- Keeps a keyed spur pinion from sliding off a servo motor's shaft.
- The pinion's bore is 22, with a 0.5 chamfer. Its keyway reaches 13.8 from the axis and its tooth roots lie at 19.5.
- The shaft ends 1 mm below the pinion's end face and has an M8 thread for a cap screw. The head is 13 across and 8 high.
- A fixed wall faces the pinion 12 mm from its end face. Nothing that turns may touch it.
- Spur teeth, so no steady thrust: only vibration and frequent reversals.
- Runs in grease.
- 900 a year, three per robot.

Axial room decides the thickness. Of the 12 mm in front of the pinion the screw's head takes 8, so a 3 mm washer leaves 1 mm of running gap.

The outside is 32. That bears on the pinion from its chamfer at 11.5 out to 15.7, bridges the keyway, which ends at 13.8, and stays 3.5 inside the tooth roots. The bore is 9, the normal clearance for M8.

The shaft stops 1 mm short, so the washer pulls on the pinion and not on the shaft. It therefore spans 5 mm unsupported, from the head's edge to the pinion's bore. A full M8 preload would dish it. With no thrust to resist, the screw is set lightly and locked with thread fluid.

It is turned from C45 bar, parted off and blackened, with both outer edges broken by 0.3.

The model, in build123d:

```python
"""Pinion washer."""

from math import acos, atan2, cos, hypot, pi, radians, sin, tan
from build123d import *

POINT = tan(radians(31))  # depth of a drill's point, by its radius


def runs(circles):
    """The straight runs of a belt: start, end, and the direction of the outward normal."""
    lines = []
    for (u, v, r), (s, t, q) in zip(circles, circles[1:] + circles[:1]):
        normal = atan2(t - v, s - u) - acos((r - q) / hypot(s - u, t - v))
        lines.append(((u + r * cos(normal), v + r * sin(normal)), (s + q * cos(normal), t + q * sin(normal)), normal))
    return lines


def chamfered(profile):
    """A turned profile (r, z) or (r, z, chamfer), with its chamfers as points."""
    points = []
    for before, (r, z, *size), after in zip(profile[-1:] + profile, profile, profile[1:] + profile[:1]):
        for other in (before, after) if size else ():
            share = size[0] / hypot(other[0] - r, other[1] - z)
            points.append((r + (other[0] - r) * share, z + (other[1] - z) * share))
        points += [] if size else [(r, z)]
    return points


PINION_WASHER = [(4.5, 0), (16, 0, 0.3), (16, 3, 0.3), (4.5, 3)]


def loop(circles, frame=Plane.XY):
    edges, lines = [], runs(circles)
    at = lambda u, v: frame.from_local_coords((u, v, 0))
    for (u, v, r), (_, start, before), (end, onward, after) in zip(circles, lines[-1:] + lines, lines):
        if abs(r) > 1e-6:
            turn = (after - before) % (2 * pi) if r > 0 else -((before - after) % (2 * pi))
            edges.append(Edge.make_three_point_arc(at(*start), at(u + r * cos(before + turn / 2), v + r * sin(before + turn / 2)), at(*end)))
        edges.append(Edge.make_line(at(*end), at(*onward)))
    return Wire(edges)


def outline(circles, frame=Plane.XY):
    return Face(loop(circles, frame))


def section(profile):
    """The half section of a turned piece, to be revolved about z."""
    return Face(Wire.make_polygon([(r, 0, z) for r, z in chamfered(profile)]))


def prism(circles, start, end, frame=Plane.XY):
    return Solid.extrude(outline(circles, frame.offset(start)), frame.z_dir * (end - start))


def hole_cutter(holes):
    r, flat = holes.d / 2, holes.through or holes.sink and not holes.sink[1]
    profile = [(0, 0), (r, 0), (r, -holes.depth - 0.01 * holes.through), (0, -holes.depth - 0.01 * holes.through - (0 if flat else r * POINT))]
    if holes.reamed and holes.d > 13 and not holes.through:  # a large reamer leaves a step above the drill's cone
        profile[2:] = [(r, 0.5 - holes.depth), (r - 0.25, 0.5 - holes.depth), (r - 0.25, -holes.depth), (0, -holes.depth - (r - 0.25) * POINT)]
    if holes.thread:
        size, _, length = holes.thread
        profile[1:2] = [(size / 2, 0), (size / 2, -length), (r, -length)]
        profile = [(0, 0), (size / 2, 0), (size / 2, -length - 0.01), (0, -length - 0.01)] if holes.through else profile
    if holes.sink and holes.sink[1]:
        profile[0:1] = [(0, holes.sink[1] + 0.01), (holes.sink[0] / 2, holes.sink[1] + 0.01), (holes.sink[0] / 2, 0)]
    return Solid.revolve(section(profile), 360, Axis.Z)


def drill(*patterns):
    """Feature: cuts patterns of holes into the part that is being built."""
    cutters = [hole_cutter(holes) for holes in patterns]
    cut(*[cutter.moved(holes.face.location * Pos(*spot)) for holes, cutter in zip(patterns, cutters) for spot in holes.spots],
        *[prism(holes.slot, -holes.depth, 0, holes.face) for holes in patterns if holes.slot])


def cut(*solids):
    """Feature: takes solids away."""
    add(list(solids), mode=Mode.SUBTRACT)


def turned(profile, *holes):
    """A piece that is one revolved profile and its holes."""
    with BuildPart() as piece:
        revolve(section(profile), Axis.Z)
        drill(*holes)
    return piece.part


result = turned(PINION_WASHER)
```
